Each pair of knives on our flail rotor hangs on a pin held by two lugs. Twelve pairs a machine and 300 machines a year make 7,200 lugs.

From the rotor's axis: the rotor body is a steel tube 65 mm across, and the pin, 10 mm in diameter, sits 62 mm out and parallel to the axis. The lugs' inner faces are 11 mm apart, with two 4.76 mm knives between them. Under the pin's head there are 23.9 mm up to its split-pin hole, which must also take a 2 mm washer. The knives must swing back past the lugs when they hit something.

At 3,600 rpm a pair of knives and its pin pull 5.6 kN outward, half on each lug. Expect stones, wet grass and sap.

At 7,200 a year, a flat plate that drops straight onto the tube is the quickest thing to weld. The lug is laser cut from 4.76 mm S235, tumbled, and painted with the rotor. The pin would allow 5.4 mm.

Its foot is 46 mm wide and cut to the tube's radius, so it seats without a gauge for height and gives 51 mm of weld line on each face. It tapers towards the pin, which keeps weight off the rim.

At the pin the lug is 30.7 mm wide. Less the 10.3 mm hole, 97 mm² carries 2.8 kN, which is 29 MPa. The rounded end stands 15 mm beyond the pin's centre and leaves about 10 mm of steel outside the hole for wear and knocks.

The part in build123d (millimetres):

```python
"""Flail lug."""

import math
from build123d import *

PLATE = 4.76
TUBE_D = 65
FLAIL_R = 62
FLAIL_HOLE = 10.3


def outline(*corners, on=Plane.XZ):
    """A flat face through corners (u, v) or (u, v, radius)."""
    points, edges, ends = [Vector(*c[:2]) for c in corners], [], []
    for k, (corner, here) in enumerate(zip(corners, points)):
        back, ahead = (points[k - 1] - here).normalized(), (points[(k + 1) % len(points)] - here).normalized()
        radius, half = (corner[2] if len(corner) > 2 else 0), math.acos(max(-1, min(1, back.dot(ahead)))) / 2
        ends.append((here + back * (radius / math.tan(half)), here + ahead * (radius / math.tan(half))))
        if radius:
            edges.append(Edge.make_three_point_arc(ends[-1][0], here + (back + ahead).normalized() * (radius / math.sin(half) - radius), ends[-1][1]))
    edges += [Edge.make_line(a[1], b[0]) for a, b in zip(ends, ends[1:] + ends[:1]) if (a[1] - b[0]).length > 1e-6]
    face = Face(Wire.combine(edges)[0])
    return on * (face if face.normal_at().Z > 0 else -face)


with BuildPart() as lug:
    extrude(outline((-23, -20), (-23, -28), (-12, -FLAIL_R - 15, 13), (12, -FLAIL_R - 15, 13), (23, -28), (23, -20)), PLATE)
    with BuildSketch(Plane.XZ):
        Circle(TUBE_D / 2)
        with Locations((0, -FLAIL_R)):
            Circle(FLAIL_HOLE / 2)
    extrude(amount=PLATE, mode=Mode.SUBTRACT)

result = lug.part
```
